In the drone's gimbal, this upright link joins the pan arm above to the roll motor below. Both end in the same vertical plane, and the part goes behind it. Datum: the roll axis in that plane.

The pan arm's end is 40 mm wide and 38 mm high, with its top 185 mm up. It has M3 threads on a 28 × 24 mm rectangle centred 166 mm up. The roll motor's back is 54 mm across, with a 40 mm recess in its centre and four M2.5 threads at 45° on a 45 mm circle.

Leads leave the arm 163 mm up. They enter the motor on its axis and 12.5 mm above it, and they must be covered and easy to lay.

A 3.6 kg camera hangs 172 mm ahead of the plane; allow for 3 g. The motor must run true to the axis. 50 a year.

The camera bends the link with 3.6 × 29.4 × 0.172 = 18 N m. A channel resists that and hides the leads too. I mill it from 6061-T6, 22 mm deep and open at the back for a sheet lid, with walls of 2.5 mm. At the 35 mm waist the section modulus is about 580 mm³, so the camera alone causes 31 MPa.

The top widens to 48 mm for the arm's screws, and the foot is a 54 mm disc that matches the motor. A ring on its front, 39.95 mm across and 1 mm high, centres the motor in its recess, so the screws needn't.

Metal is left full round the screws, and their heads lie under the lid in seats 3 to 3.5 mm deep. Three 10 mm holes pass the leads, each wide enough for a plug before its rubber bush goes in.

The part in build123d (millimetres):

```python
"""Post."""

from math import cos, radians, sin
from build123d import *

PITCH = {2: 0.4, 2.5: 0.45, 3: 0.5, 4: 0.7, 5: 0.8, 8: 1.25}  # ISO metric coarse
CLEAR = {2: 2.4, 2.5: 2.9, 3: 3.4, 4: 4.5, 5: 5.5}  # ISO 273 medium
WIDE_GROMMET_HOLE = 10
DRIVE_D = 54
DRIVE_BOLT_R = 22.5
CAP_RECESS, PILOT_BORE, PILOT_H = 40, 36, 1  # a ring on the post centres the motor in its recess
DRIVE_SOCKET_R = 12.5
TILT_Z = 204
PAN_ARM_H = 38
PAN_ARM_TOP = 389
PAN_CABLE_Z = -22
POST_T = 22
POST_W = 48
POST_WAIST = 35
POST_SCREW_GRID = (28, 24)
POST_H, POST_WALL, POST_LEAD_AT = PAN_ARM_TOP - TILT_Z, 2.5, (0, DRIVE_SOCKET_R)
POST_LID_SCREWS = [(0, -24), *[(x, POST_H - PAN_ARM_H / 2) for x in (-17, 17)]]
POST_SCREW_SEAT, ROLL_SCREW_SEAT = 3.5, 3  # the heads lie under the post's lid
DOWN = (Align.CENTER, Align.CENTER, Align.MAX)


def drilled(d, depth):
    """A hole down from each current location."""
    Cylinder(d / 2, depth, align=DOWN, mode=Mode.SUBTRACT)


def tapped(size, depth):
    """A blind thread down from each current location; its core hole goes three pitches further."""
    drilled(size, depth)
    drilled(size - PITCH[size], depth + 3 * PITCH[size])


def facing(at, way):
    """A location whose z points along way."""
    return Plane(at, z_dir=way).location


def grid(pitch):
    return [(i * pitch[0] / 2, j * pitch[1] / 2) for i in (-1, 1) for j in (-1, 1)]


def ring(radius, count=4, start=45):
    return [(radius * cos(a), radius * sin(a)) for a in (radians(start + 360 * k / count) for k in range(count))]


def sided(half):
    """Corners (x, y, radius) on the +x side, followed by their mirror images."""
    return half + [(-x, y, r) for x, y, r in reversed(half)]


def outline(corners):
    """A face through corners (x, y, radius), counterclockwise."""
    with BuildSketch(mode=Mode.PRIVATE) as sketch:
        Polygon(*[c[:2] for c in corners], align=None)
        for radius in sorted({c[2] for c in corners} - {0}):
            spots = [Vector(c[:2]) for c in corners if c[2] == radius]
            fillet([v for v in sketch.vertices() if any((Vector(v) - s).length < 1e-4 for s in spots)], radius)
    return sketch.face()


def contour(steps):
    """The closed (radius, z) section of a turned piece from corners (diameter, z) or (diameter, z, chamfer)."""
    corners, points = [Vector(s[0] / 2, s[1]) for s in steps], []
    for k, (step, corner) in enumerate(zip(steps, corners)):
        sides = (corners[k - 1], corners[(k + 1) % len(steps)])
        points += [corner + (side - corner).normalized() * step[2] for side in sides] if len(step) == 3 else [corner]
    return [(p.X, p.Y) for p in points]


def turned(steps):
    """Adds the solid of revolution about z with that section."""
    with BuildSketch(Plane.XZ, mode=Mode.PRIVATE) as section:
        Polygon(*contour(steps), align=None)
    revolve(section.sketch, Axis.Z)


def front_holes(points, z):
    return [facing((x, y, z), (0, 0, -1)) for x, y in points]


PILOT_D = CAP_RECESS - 0.05


def post_outline():
    half = [(POST_WAIST / 2, 0, 0), (POST_WAIST / 2, 60, 20), (POST_W / 2, 78, 20), (POST_W / 2, POST_H, 6)]
    with BuildSketch(mode=Mode.PRIVATE) as post:
        add(outline(sided(half)))
        Circle(DRIVE_D / 2)
        fillet([v for v in post.vertices() if abs(abs(v.X) - POST_WAIST / 2) < 1e-4 and 0 < v.Y < DRIVE_D / 2], 12)
    return post.sketch


POST_TOP_SCREWS = [(x, POST_H - PAN_ARM_H / 2 + y) for x, y in grid(POST_SCREW_GRID)]
POST_CABLE_WAYS = [(0, POST_H + PAN_CABLE_Z), (0, 0), POST_LEAD_AT]  # from the pan arm, into the roll shaft, and over the roll drive's socket

with BuildPart() as post:  # y up from the roll axis, z forward from its back
    extrude(post_outline(), POST_T)
    half = [(12, -21, 5), (12, -12, 3), (22, -9, 5), (22, 9, 5), (12, 12, 3), (12, 24, 5), (15, 30, 5), (15, 60, 20), (21.5, 79, 20), (21.5, POST_H - 37, 5), (10, POST_H - 37, 4), (10, POST_H - 3, 5)]
    extrude(outline(sided(half)), POST_T - POST_WALL, dir=(0, 0, 1), mode=Mode.SUBTRACT)
    turned([(PILOT_BORE, POST_T), (PILOT_D, POST_T), (PILOT_D, POST_T + PILOT_H, 0.3), (PILOT_BORE, POST_T + PILOT_H)])
    for points, size, head, seat in ((POST_TOP_SCREWS, 3, 6, POST_SCREW_SEAT), (ring(DRIVE_BOLT_R), 2.5, 5, ROLL_SCREW_SEAT)):
        with Locations(front_holes(points, 0)):
            drilled(CLEAR[size], POST_T)
            drilled(head, seat)
    with Locations(front_holes(POST_LID_SCREWS, 0)):
        tapped(2.5, 6)
    with Locations([(x, y, POST_T) for x, y in POST_CABLE_WAYS]):
        drilled(WIDE_GROMMET_HOLE, POST_WALL)

result = post.part
```
